- Joins the pan joint of a camera head to the roll joint behind the camera, and hides the wires between them.
- Datum: the shoulder of the pan joint's stub, which points level to the rear. The roll joint's stub points straight down; its shoulder is 288 mm behind and 270 mm above the datum.
- Both stubs are 46.7 mm across and 45 mm long, behind shoulders 52 mm across.
- An M4 screw on each side, 20 mm from each shoulder and square to the arm's plane, fixes the angle between the joints.
- Load: 15 kg, centred 350 mm ahead of the upright stub, three times that in a bump.
- Rain. 40 a year.

One bent tube does the whole job, with no joint at the corner and a smooth way for the wires.

It is 52 mm across with a 2.5 mm wall: flush with the shoulders outside, and 47 mm inside for the stubs and a film of adhesive. The bump puts 15 × 9.81 × 3 × 0.35 = 155 N m on it. With a section modulus of 4,590 mm³ that is 34 MPa, about a third of what 6061-T4 bears. I take T4 because it bends more readily than T6.

The bend radius is 225 mm. This is the largest that leaves the upper leg 45 mm straight, as the stub needs; the lower leg keeps 63 mm. The tube is bent over a mandrel, so that it stays round.

The 4.1 mm cross holes are drilled after bending, square to the bend. There they set both joints in line, and lie where bending stress is least. Paint keeps off the rain.

The model, in build123d:

```python
"""Arm tube."""

from build123d import *

Y = Vector(0, 1, 0)
PEG_HOLE = 4.1
AXES_Z = 1610
PAN_Z = 1208
ROLL_X = -280
STUB_Z = 70
STUB_R = 62
TUBE_D, ARM_WALL, ARM_BEND, ARM_SCREW = 52, 2.5, 225, 20


def along(origin, way, x_dir=None):
    return Plane(Vector(origin), x_dir=x_dir, z_dir=way).location


def rod(d, start, way, length, mode=Mode.ADD):
    with Locations(along(start, way)):
        Cylinder(d / 2, length, align=(Align.CENTER, Align.CENTER, Align.MIN), mode=mode)


def bore(d, start, way, depth):
    rod(d, start, way, depth, Mode.SUBTRACT)


def arm_legs():
    return -ROLL_X + STUB_Z - STUB_R, AXES_Z - PAN_Z - STUB_Z - STUB_R


back, up = arm_legs()
with BuildPart() as arm:
    with BuildLine():
        FilletPolyline((0, 0, 0), (-back, 0, 0), (-back, 0, up), radius=ARM_BEND)
    with BuildSketch(Plane.YZ):
        Circle(TUBE_D / 2)
        Circle(TUBE_D / 2 - ARM_WALL, mode=Mode.SUBTRACT)
    sweep()
    for x, z in ((-ARM_SCREW, 0), (-back, up - ARM_SCREW)):
        bore(PEG_HOLE, (x, -TUBE_D / 2, z), Y, TUBE_D)  # square to the bend, so that the screws set both joints in line

result = arm.part
```
